Design the catch that holds a parking brake lever on its fixed teeth. Datum: the lever's pivot; x along the handle, y toward its back, in mm.

- It turns on an 8.8 mm bush at (91.5, 31.5), in a channel 6 mm wide.
- The teeth lie between radii 72 and 75, 3° apart and 5 mm thick. Their steep faces lean 15° from the radius and must meet the nose near y = 1.
- A release rod moves it through a notch 8.3 mm wide, open toward the pivot, with its roof at y = 71.8. The notch's middle moves from x = 94.5 to 88.5 and must then have freed the nose by at least 2 mm.
- Tooth load 1.3 kN; the rod's spring gives 13 N.
- The press shop has no fine blanking.
- 150,000 a year.

The nose slides over every tooth and then takes 1.3 kN, so the pawl is C45, hardened and phosphated. At 5 mm it matches the teeth and runs freely in the 6 mm channel.

It is blanked with a round nose, and both flanks are broached from that, since a plain blanked edge is too rough to latch on. The steep flank leans 15° like the teeth. Their push passes about 10 mm from the bush's centre and turns the nose inward. The tip is rounded by 0.5 mm.

The tail ends in an 8 mm round knob, 36 mm above the bush, which can roll in the rod's notch. The nose is also 36 mm from the bush. The rod's 6 mm turns the pawl 9.5° and lifts the nose about 2.5 mm clear of the tips.

The 9 mm hole has at least 6.5 mm of metal round it.

The model, in CadQuery:

```python
"""Pawl."""

import cadquery as cq

PAWL_BORE = 9
PLATE_T = 5
ROOT_R = 72
PAWL_PIN = (91.5, 31.5)
BUTTON_TRAVEL = 6
KNOB, KNOB_D, NECK_W = (PAWL_PIN[0] + BUTTON_TRAVEL / 2, 67.5), 8, 6  # the pawl's tail, which sits in the rod's notch
NECK = [(KNOB[0] + side * NECK_W / 2, *at) for side, at in ((1, (58, 20)), (1, KNOB[1:]), (-1, KNOB[1:]), (-1, (58, 20)))]
NOSE = (ROOT_R - 0.55, 1.5)
PAWL_SIDE = [(*NOSE, 0.5), (84.5, -2, 3.5), (103.5, 30, 13), *NECK, (78.5, 32, 14), (82.5, 15, 12), (79.5, 7.8, 2.5), (75.8, 5.6, 1)]


def plate(corners):
    """A plate, centred on XY, through corners (x, y) or (x, y, radius)."""
    body = (
        cq.Workplane("XY", origin=(0, 0, -PLATE_T / 2))
        .polyline([c[:2] for c in corners])
        .close()
        .extrude(PLATE_T)
    )
    for x, y, *radius in corners:
        if radius:
            corner = cq.selectors.NearestToPointSelector((x, y, 0))
            body = body.edges("|Z").edges(corner).fillet(radius[0])
    return body


knob = cq.Workplane("XY", origin=(*KNOB, -PLATE_T / 2)).circle(KNOB_D / 2).extrude(PLATE_T)

pawl = (
    plate(PAWL_SIDE)
    .union(knob)
    .faces(">Z")
    .workplane(origin=(*PAWL_PIN, 0))
    .hole(PAWL_BORE)
)

result = pawl
```
